The thumb of a prosthetic hand swings on this part. Distances run along its axis, from the face where the inner screw's head seats.

- Nylon ear, 1.7 mm thick, with a 5.8 mm hole, from 0 to 1.7 mm; a second one from 12.5 to 14.2 mm.
- Steel frame plate from 2.5 to 4 mm, with a hexagonal hole 6 mm across flats. The part must not turn in it.
- The thumb's acetal bush, 6 mm bore and 6 mm long, from 4.15 to 10.15 mm; it closes by 0.05 mm when pressed in.
- An M4 × 6 pan-head screw goes in at each end. Tightening it must not crush the nylon.
- Radial load on the bush: up to 260 N.
- Sweat and rain; no maintenance. 300 a year.

Tightening without crushing nylon means that the screws must seat on metal. So the axle is 14.2 mm long and its 5.6 mm ends pass right through both ears.

It is turned from 303 bar, which cuts well. But the sulphur in 303 lets sweat pit it, and nobody will service the hand: before the axle is made, the bar must change to 304, which cuts less freely. It is tapped M4 right through: two 6 mm screws fit with 2.2 mm between their tips, and one tapping serves both. A milled hexagon, 5.95 mm across flats, sits in the frame plate and keeps the axle still while the screws are turned.

The journal is 5.87 mm, which leaves 0.08 mm in the closed bush. Taken as a cantilever from the plate, 260 N at 3.15 mm gives 819 N mm. On a 5.87 mm tube with a 4 mm bore that is about 53 MPa, against a yield of 400 for the 303 bar, and of at least 205 for 304 even when annealed. The bush sees 260 / (6 × 6) = 7 MPa.

The part in OpenSCAD (millimetres):

```openscad
// Thumb axle. z runs outwards from the middle of the wrist; the inner screw's head seats at z = 14.

$fn = 96;

EAR_WALL = 1.7;
PLATE_T = 1.5;
PLAY = 0.1;
FRAME_Y = 16.5;  // the inner faces of the two frame plates lie this far each side of the wrist
OUTER_Y = FRAME_Y + PLATE_T;
AXLE_D = 6;
SLIDE_FIT = 0.05;
RUN_FIT = 0.13;  // in a plastic bush, whose bore closes by 0.05 as it is pressed in
THUMB_AXLE_FROM = 14;
THUMB_AXLE_TO = 28.2;
AXLE_END_D = 5.6;
AXLE_FLATS = 6;
BORE_D = 4;
eps = 0.01;

// A turned rod along z, its two ends chamfered.
module turned(d, from, to, edge) {
    r = d / 2;
    rotate_extrude()
        polygon([
            [0, from], [r - edge, from], [r, from + edge],
            [r, to - edge], [r - edge, to], [0, to]
        ]);
}

// A hexagonal prism, width across its flats, with a corner on +x.
module hexagon(width, from, to) {
    translate([0, 0, from])
        cylinder(r = width / 2 / cos(30), h = to - from, $fn = 6);
}

// An axle's ends pass the ears, so that its screws seat on steel; its hexagon sits in a frame plate.
module axle(start, key_to, end) {
    key_from = start + EAR_WALL;
    difference() {
        union() {
            turned(AXLE_END_D, start, end, PLAY);
            hexagon(AXLE_FLATS - SLIDE_FIT, key_from, key_to);
            translate([0, 0, key_from])
                cylinder(d = AXLE_D - RUN_FIT, h = end - EAR_WALL - key_from);
        }
        // M4 through
        translate([0, 0, start - eps])
            cylinder(d = BORE_D, h = end - start + 2 * eps);
    }
}

axle(THUMB_AXLE_FROM, OUTER_Y, THUMB_AXLE_TO);
```
